- Receiving antenna of a 40 MHz toy car, for 3 m indoors. 20,000 a year.
- Datum: its fixing screw, at the deck's top face; x forward, y left, z up.
- Screw: 2.3 mm, clamping the antenna and a solder tag on the deck.
- A 1.6 mm hole through the 2 mm deck at x −5.9, y −3.4 may be used to stop it turning.
- The deck ends at x −12.5.
- Spoiler: rear edge at x −29.5 in the middle, 20.5 to 22.5 mm up. The upright part must pass behind it.
- Top: at most 128 mm up.
- Children will brush against it: 0.5 N sideways at the top must not leave it bent.
- No bare wire end may point at an eye.

At 40 MHz any whip that fits is much shorter than a quarter wave, so I use most of the height: 110 mm of straight wire, with its top 114 mm above the deck. Range has to be tested.

One 0.8 mm wire does every job, bent without joints. A half-round eye, 2.5 mm inside, takes the screw. Its free end runs back and hooks 2 mm down into the second hole, so the whip can't swing round the screw. The other end runs rearward as a leg and turns up about 32 mm behind the screw, passing the spoiler with 2.3 mm to spare.

A side force of 0.5 N at the top gives 0.5 × 112 = 56 N mm at the foot. On a section modulus of 0.050 mm³ that is about 1,100 MPa. Soft wire would stay bent; spring-hard 301 stainless returns, and needs no plating.

The top is curled into a loop of 1.65 mm radius through 290 degrees, so the cut end points back to the wire.

The model, in CadQuery:

```python
"""Antenna. The origin is the brief's datum, but x runs along the leg: on the car the part is turned 16 degrees about z, anticlockwise from above."""

from math import cos, radians, sin
import cadquery as cq

PLY = 2
ANTENNA_D, ANTENNA_R, ANTENNA_LOOP = 0.8, 1.65, 290
ANTENNA_LEG = 33
HOOK_L = 7
HOOK_R = 1.2
ANTENNA_H = 110  # the straight wire above the lower bend; the loop that guards the eyes comes on top


def polar(radius, angle):
    return radius * cos(radians(angle)), radius * sin(radians(angle))


r, z = ANTENNA_R, ANTENNA_D / 2
x, up = polar(r, ANTENNA_LOOP)

foot = cq.Vector(-HOOK_L, -r, -PLY)
bend_start = cq.Vector(-HOOK_L, -r, z - HOOK_R)
bend_end = cq.Vector(-HOOK_L + HOOK_R, -r, z)
eye_start = cq.Vector(0, -r, z)
eye_end = cq.Vector(0, r, z)
knee_start = cq.Vector(r - ANTENNA_LEG, r, z)
knee_end = cq.Vector(-ANTENNA_LEG, r, z + r)
whip_end = cq.Vector(-ANTENNA_LEG, r, z + r + ANTENNA_H)
tip = whip_end + cq.Vector(x - r, 0, up)

path = cq.Wire.assembleEdges(
    [
        cq.Edge.makeLine(foot, bend_start),
        cq.Edge.makeTangentArc(bend_start, cq.Vector(0, 0, 1), bend_end),
        cq.Edge.makeLine(bend_end, eye_start),
        cq.Edge.makeThreePointArc(eye_start, cq.Vector(r, 0, z), eye_end),
        cq.Edge.makeLine(eye_end, knee_start),
        cq.Edge.makeTangentArc(knee_start, cq.Vector(-1, 0, 0), knee_end),
        cq.Edge.makeLine(knee_end, whip_end),
        cq.Edge.makeTangentArc(whip_end, cq.Vector(0, 0, 1), tip),
    ]
)

result = (
    cq.Workplane("XY", origin=(-HOOK_L, -r, -PLY))
    .circle(ANTENNA_D / 2)
    .sweep(path)
)
```
